- Sits on either end of a stator tooth and carries the coil's end turns over the iron. 120,000 a year.
- Datum: iron face; x is the distance from the motor's axis, y from the tooth's middle.
- Tooth: 11 wide, x = 39 to 53. Its shoe spans x = 37 to 39; each way in y it reaches 8.4 at the bore and 8.9 at x = 39. A 3 mm hole lies at x = 56.
- Slot liners stand 3 high along both flanks and must lie against this part.
- Coil: 1 mm wire in four layers between x = 39 and 53; it must not slip inward to the rotor or outward.
- At the rear end, two 1.5 mm solder pins with knurled feet are pressed in at x = 55.5, y = ±7.55.
- The bore, at x = 37, and the housing, at x = 60, must stay clear.
- Windings near 120 °C, 400 V drive, flame-retardant.

Wire bent over a sharp tooth would lose its enamel, so the part is first a smooth saddle. Its straight sides are 3 high, level with the liners, and a crown with 2 mm edges brings it to 5.

An inner cheek 16.6 wide and 10.5 high keeps the coil off the rotor and stays within the shoe's outline. A narrower outer cheek stands on the pin pad. The pad is 4.5 high, and its pin holes stop 1 above the iron, so no pin can touch it.

PBT with 30 % glass, grade V0, loses over half its stiffness at 120 °C, but stays solid under hot wire: it melts only near 225 °C. It is moulded in a two-plate tool that parts on the face against the tooth, with 0.75 to 1 degree of draft on cheeks and pad. A hollow underneath leaves the saddle about 2 mm walls in place of a thick block. The pad stays solid, 5.4 by 4.5 mm, and cools last, so the gate must open into it, to keep it from sinks and voids round the pins.

A 2.9 mm peg locates it. Both ends of the core use this one shape, so the front ones carry empty pin holes.

The part in OpenSCAD (millimetres):

```openscad
// End insulator. Sits on the end of a tooth, inside the ends of its liners: a crown for the wire between two cheeks, and a pad for two pins.

$fn = 96;

TOOTH_W = 11;
SHOE_X = 39;
YOKE_X = 53;
PEG_X = 56;
PEG_D = 3;
LINER_LAP = 3;
CROWN_R = 2;
CROWN_H = LINER_LAP + CROWN_R;
CHEEK_H = 10.5;
CHEEK_T = 1.6;
CHEEK_W = 16.6;
PAD_H = 4.5;
PAD_T = 5.4;
PIN_D = 1.5;
PIN_X = 55.5;
PIN_Y = 7.55;
PIN_FLOOR = 1;
PIN_FIT = 0.01;
eps = 0.01;

// Round boss that narrows from r at z = 0 to its end at h, where its edge is rounded.
// The same taper runs on below z = 0 by sink.
module drafted_disc(r, h, angle, radius = 0, sink = 0) {
    steps = 24;
    c = r - (h - radius) * tan(angle) - radius / cos(angle);
    arc = radius > 0
        ? [for (i = [0:steps])
              let (t = angle + (90 - angle) * i / steps)
              [c + radius * cos(t), h - radius + radius * sin(t)]]
        : [[c, h]];
    rotate_extrude()
        polygon(concat([[0, -sink], [r + sink * tan(angle), -sink]], arc, [[0, h]]));
}

// Rectangular boss or core with corners of radius r, drafted in the same way.
module drafted_rect(size, r, h, angle, radius = 0, sink = 0) {
    hull()
        for (x = [-1, 1], y = [-1, 1])
            translate([x * (size[0] / 2 - r), y * (size[1] / 2 - r), 0])
                drafted_disc(r, h, angle, radius, sink);
}

module inner_cheek() {
    translate([SHOE_X - CHEEK_T / 2, 0, 0])
        drafted_rect([CHEEK_T, CHEEK_W], 0.5, CHEEK_H, 0.75);
}

module outer_cheek() {
    translate([YOKE_X + CHEEK_T / 2 + 0.2, 0, PAD_H])
        drafted_rect([CHEEK_T, 9], 0.5, CHEEK_H - PAD_H, 0.75, sink = eps);
}

module pad() {
    translate([YOKE_X + PAD_T / 2, 0, 0])
        drafted_rect([PAD_T, 2 * PIN_Y + 5], 1, PAD_H, 1);
}

module peg() {
    translate([PEG_X, 0, 0])
        mirror([0, 0, 1])
            drafted_disc((PEG_D - 0.1) / 2, 2.5, 1, 0.5, sink = eps);
}

module hollow() {
    translate([(SHOE_X + YOKE_X) / 2, 0, 0])
        drafted_rect([YOKE_X - SHOE_X - 2, TOOTH_W - 4.4], 1, CROWN_H - 1.8, 3, 0.6, sink = eps);
}

module crown() {
    translate([SHOE_X - 0.5, 0, 0])
        rotate([90, 0, 90])
            linear_extrude(YOKE_X - SHOE_X + 1)
                hull() {
                    translate([-TOOTH_W / 2, 0])
                        square([TOOTH_W, LINER_LAP]);
                    for (s = [-1, 1])
                        translate([s * (TOOTH_W / 2 - CROWN_R), LINER_LAP])
                            circle(CROWN_R);
                }
}

difference() {
    union() {
        crown();
        inner_cheek();
        pad();
        outer_cheek();
        peg();
    }
    hollow();
    for (s = [-1, 1])
        translate([PIN_X, s * PIN_Y, PIN_FLOOR])
            cylinder(d = PIN_D - PIN_FIT, h = PAD_H - PIN_FLOOR + eps);
}
```
